A 200 g battery is strapped on the flat roof of a quadcopter and must not slide or sit on screw heads. Design what lies between them.

Take the craft's centre as datum, x across and y towards the tail. The roof is free from y = -60 to 65 and at least 39.4 mm wide. Four screw heads stand on it at (±16.5, ±27), each 5.7 mm across and 1.65 mm high. The battery's underside is flat film and easily dented.

With an action camera on top, the load presses down with 31 N at full thrust. The straps go round roof and battery together. Outdoor use, dry, 0 to 40 °C, with sunlight. Quantity: 3,000 a year.

Grip and height decide this part. EPDM grips film, is soft against the battery and stands sunlight. The pad is 2.7 mm thick with 0.3 mm studs, so the battery rides 1.35 mm above the screw heads.

The outline is about 84 x 39 mm. It starts behind the front pair of screws and is cut in at the sides round the rear pair, 0.9 mm clear of the heads. Three windows save rubber.

The studs are 1.3 mm across on a 2 mm triangular pitch, and only whole ones are kept, at least 0.2 mm from any edge. They give the film many small edges to hold on to.

It is pressed in a shut mould. The cavity forms outline, windows and studs, and a flat plate forms the underside, which takes the adhesive. Everything draws straight up, so no slides are needed.

CAD program (FreeCAD, mm):

```python
"""Battery pad."""

import math
import FreeCAD as App
import Part
from FreeCAD import Vector

PAD_T, STUD_H, STUD_D, STUD_PITCH = 2.7, 0.3, 1.3, 2


def symmetric(half):
    """A whole outline from the corners (x, y, radius) of its +x half."""
    return half + [(-x, y, r) for x, y, r in reversed(half) if x]


def outline(corners):
    """A face through corners (x, y, radius)."""
    points = [Vector(x, y, 0) for x, y, _ in corners]
    arcs = []
    for i, (_, _, r) in enumerate(corners):
        p = points[i]
        to_last = (points[i - 1] - p).normalize()
        to_next = (points[(i + 1) % len(points)] - p).normalize()
        half_angle = to_last.getAngle(to_next) / 2
        setback = r / math.tan(half_angle)
        middle = (to_last + to_next).normalize() * (r / math.sin(half_angle) - r)
        arcs.append((p + to_last * setback, p + middle, p + to_next * setback))
    edges = []
    for i, arc in enumerate(arcs):
        edges.append(Part.LineSegment(arcs[i - 1][2], arc[0]).toShape())
        edges.append(Part.Arc(*arc).toShape())
    return Part.Face(Part.Wire(edges))


def pad_outline():
    edge = [(10, -23, 2), (19.3, -15.5, 2), (19.3, 15, 2), (13, 22.5, 1), (12.5, 30.5, 1), (19.7, 35.5, 1.5), (19.7, 53, 2), (9, 58, 5), (0, 61, 5)]
    windows = [
        [(0, -18.5, 1), (9.5, -7, 0.7), (6, -4.5, 1.5), (0, -7, 2)],
        [(0, 4, 2), (5.7, 0, 0.6), (5.7, 20.5, 0.6), (0, 16, 2)],
        [(0, 37, 2), (5, 35.5, 1), (8, 38.5, 1), (8, 48, 1.5), (0, 53, 4)],
    ]
    pad = outline(symmetric(edge))
    for window in windows:
        pad = pad.cut(outline(symmetric(window)))
    return pad.Faces[0]


def positions(edge, count):
    """Points (x, y) at even steps along an edge."""
    first, last = edge.ParameterRange
    points = [edge.valueAt(first + (last - first) * k / count) for k in range(count)]
    return [(p.x, p.y) for p in points]


face = pad_outline()
pad = face.extrude(Vector(0, 0, PAD_T))
column = STUD_PITCH * math.sqrt(3) / 2
border = [p for edge in face.Edges for p in positions(edge, 40)]
grid = [(i * column, (j - (i + 1) % 2 / 2) * STUD_PITCH) for i in range(-11, 12) for j in range(-12, 31)]
studs = [
    p for p in grid
    if min(math.dist(p, q) for q in border) > STUD_D / 2 + 0.2 and pad.isInside(Vector(*p, PAD_T / 2), 1e-6, True)
]

result = pad.multiFuse([Part.makeCylinder(STUD_D / 2, STUD_H, Vector(*p, PAD_T)) for p in studs])
Part.show(result)
```
